- The pipe leads gas from a control valve down to a burner manifold and carries the valve.
- Datum: centre of a 9 mm gas hole in the manifold's vertical face. The manifold is 16 mm square steel tube with 2.5 mm corner radii.
- Upper end: 48 mm forward and 117.8 mm above the datum, pointing straight up. A union collar plugs 6 mm into it.
- The collar is 18.4 mm across. Its union nut needs a ledge of at least 1.4 mm on it and 0.25 mm of play round the pipe.
- A front plate stands 2 to 4 mm forward of the datum. Its notch is 26 mm wide and reaches 13 mm above the datum.
- Load: 100 N down, 37 mm forward and 24 mm sideways of the datum.
- Flow: 0.41 L/s of natural gas at 13 mbar, with negligible loss.
- 20,000 a year, in warm, dry air.

Ledge and play limit the pipe to 15.1 mm, so I take 15 mm tube with a 2 mm wall. Its 11 mm bore passes 0.41 L/s at 4.3 m/s, a velocity head below 0.1 mbar.

The push bends the root with 3.7 N m. Over a section modulus of 235 mm³ that is 16 MPa, with 5 MPa of shear from the 2.4 N m twist, far below the yield of S235. This steel also welds to the manifold and takes a brazed collar.

One bend of 24 mm radius joins the two directions. It leaves 24 mm straight at the foot, which passes the plate's notch with 5.5 mm to spare above and at the sides, and gives the bender a grip. The long upright leg leaves room to slide the union nut down.

The manifold face is flat over 11 mm only. The pipe's inner edge just sits on it, and the weld must bridge up to 1 mm at the outer edge.

CAD program (FreeCAD, mm):

```python
"""Riser."""

import math

import FreeCAD as App
import Part
from FreeCAD import Vector

PORT_RING = (17.2, 21, 1.5)
PLATE_T = 2
JET_Z = 15
RISER_Y = 46
RISER_D = 15
RISER_WALL = 2
RISER_R = 24
COLLAR_T = 3
NIPPLE_L = 16.5
WASHER_GAP = 1.7
VALVE = (-56, 12, 155)
SPOT = 0.5
NIPPLE_END = VALVE[2] + SPOT - PORT_RING[2] - NIPPLE_L
RISER_TOP = NIPPLE_END - WASHER_GAP - COLLAR_T
RISER_RUN = [
    Vector(0, 0, 0),
    Vector(0, RISER_Y + PLATE_T, 0),
    Vector(0, RISER_Y + PLATE_T, RISER_TOP - JET_Z),
]
points = RISER_RUN
d = RISER_D
wall = RISER_WALL
radius = RISER_R

bend_start = points[1] - Vector(0, radius, 0)
bend_end = points[1] + Vector(0, 0, radius)
bend_mid = bend_start + Vector(
    0,
    radius * math.sin(math.radians(45)),
    radius * (1 - math.cos(math.radians(45))),
)

path = Part.Wire([
    Part.LineSegment(points[0], bend_start).toShape(),
    Part.Arc(bend_start, bend_mid, bend_end).toShape(),
    Part.LineSegment(bend_end, points[2]).toShape(),
])


def sweep_circle(r):
    profile = Part.Wire([Part.makeCircle(r, points[0], Vector(0, 1, 0))])
    return path.makePipeShell([profile], True, False)


result = sweep_circle(d / 2).cut(sweep_circle(d / 2 - wall))
Part.show(result)
```
